On a barometer's window sits a control that the owner turns by finger to lay a marker pointer over the needle; it must then stay put under engine vibration. The acrylic window, 121.8 mm across and carried only at its rim, is 3 mm thick with a 3.25 mm hole. On each face lies a felt washer, 7 mm across with a 3 mm bore, which grips properly when squeezed from 1.5 to 1.2 mm. The pointer, 0.3 mm brass with a 2.15 mm hole, turns with the control behind the rear washer. The needle's highest point is 3.7 mm behind the window's rear face. Expect spray, salt air and a 50 N push from a thumb. We need 3,000 a year.

Knob and stem are one turned piece, so only the joint to the pointer is left to make. The 3 mm stem is 5.4 mm long: 3 mm of window and two washers at 1.2 mm. Its end is a shoulder that stops the pointer there, so the felt's squeeze doesn't depend on how hard the joint is closed.

Beyond the shoulder a 2 mm tenon passes through the pointer and is spread to 2.8 mm. That calls for ductile C260 brass; a free-cutting grade may split. The spread end is 0.4 mm high and stands 1.8 mm from the needle at rest. Under the 50 N thumb the window bows about 1.1 mm (a plate carried at its rim, E = 3,000 MPa), which leaves 0.7 mm. The front felt, then pressed at about 1.6 MPa, takes some of that too: it must stay at least 0.5 mm thick, or the spread end strikes the needle. So the felt must be a firm grade, and a sample has to be measured under 50 N before it is ordered.

The head is 8.5 mm across, wider than the felt, so a thumb's push goes through the whole washer into the window. Its rim is 2.4 mm high, with 30 grooves 0.3 mm deep for wet fingers, under a flat cone of 0.8 mm. Varnish protects the brass.

The part in FreeCAD (millimetres):

```python
"""Set knob."""

import FreeCAD as App
import Part
from FreeCAD import Vector

WINDOW_T = 3
FELT_FITTED = 1.2
KNOB_D, KNOB_H, KNOB_CONE, KNOB_TEETH, KNURL_DEPTH = 8.5, 2.4, 0.8, 30, 0.3
STEM_D, STEM_L, TENON_D = 3, WINDOW_T + 2 * FELT_FITTED, 2
SPREAD_D, SPREAD_H = 2.8, 0.4  # a tenon's end as riveted
HAND_T = 0.3

groove = Part.Face(Part.makePolygon([
    Vector(KNOB_D / 2 - KNURL_DEPTH, 0, 0),
    Vector(KNOB_D / 2, -KNURL_DEPTH, 0),
    Vector(KNOB_D / 2 + KNURL_DEPTH, 0, 0),
    Vector(KNOB_D / 2, KNURL_DEPTH, 0),
    Vector(KNOB_D / 2 - KNURL_DEPTH, 0, 0),
])).extrude(Vector(0, 0, KNOB_H + KNOB_CONE))
knurl = [
    groove.rotated(Vector(0, 0, 0), Vector(0, 0, 1), i * 360 / KNOB_TEETH)
    for i in range(KNOB_TEETH)
]

head = Part.makeCylinder(KNOB_D / 2, KNOB_H)
cone = Part.makeCone(KNOB_D / 2, 0, KNOB_CONE, Vector(0, 0, KNOB_H))
stem = Part.makeCylinder(STEM_D / 2, STEM_L, Vector(0, 0, -STEM_L))
tenon = Part.makeCylinder(TENON_D / 2, HAND_T, Vector(0, 0, -STEM_L - HAND_T))
spread = Part.makeCylinder(
    SPREAD_D / 2, SPREAD_H, Vector(0, 0, -STEM_L - HAND_T - SPREAD_H)
)

knob = head.multiFuse([cone, stem, tenon, spread]).cut(knurl).removeSplitter()

result = knob
Part.show(result)
```
